We need a support for each corner of a removable sheet-metal battery hood on an indoor cart. The hood weighs about 8 kg, is 2 mm thick, and its top face lies 80 mm above the steel deck. One M6 x 12 button screw goes down through each corner of the hood into the support, which is welded to the deck.

Measured from the screw's axis, the hood's side wall is 13 mm away and the nearest opening in the deck 15 mm. The hood comes off for every battery service, so the thread must last. Quantity: 240 a year.

A piece of 15 mm square bar does this with three operations, sawing, drilling and tapping. S235 welds readily to the deck.

The length is 80 - 2 = 78 mm, so the hood rests on the post's end and the screw clamps it there. Half the bar is 7.5 mm, which leaves 5.5 mm to the hood's wall and 7.5 mm to the deck opening for the weld.

The screw reaches 10 mm past the sheet. The M6 thread is 14 mm deep and its drilling 17, so the screw cannot bottom before it clamps. Ten millimetres of engagement in solid steel also suits repeated opening better than a thread in thin sheet.

The model, in FreeCAD:

```python
"""Hood post."""

import FreeCAD as App
import Part
from FreeCAD import Vector

PITCH = {3: 0.5, 4: 0.7, 5: 0.8, 6: 1, 8: 1.25, 10: 1.5, 12: 1.75, 16: 2}
HOOD_H = 80
COVER_T = 2
HOOD_POST = 15


def blind_taps(shape, spots, thread, depth, top):
    """Tapped holes, drilled three pitches deeper than the thread."""
    drill_depth = depth + 3 * PITCH[thread]
    for x, y in spots:
        tap = Part.makeCylinder(thread / 2, depth, Vector(x, y, top - depth))
        drill = Part.makeCylinder((thread - PITCH[thread]) / 2, drill_depth,
                                  Vector(x, y, top - drill_depth))
        shape = shape.cut(tap).cut(drill)
    return shape


HOOD_POST_L, HOOD_POST_TAP = HOOD_H - COVER_T, 14

post = Part.makeBox(HOOD_POST, HOOD_POST, HOOD_POST_L,
                    Vector(-HOOD_POST / 2, -HOOD_POST / 2, 0))
post = blind_taps(post, [(0, 0)], 6, HOOD_POST_TAP, HOOD_POST_L)

result = post
Part.show(result)
```
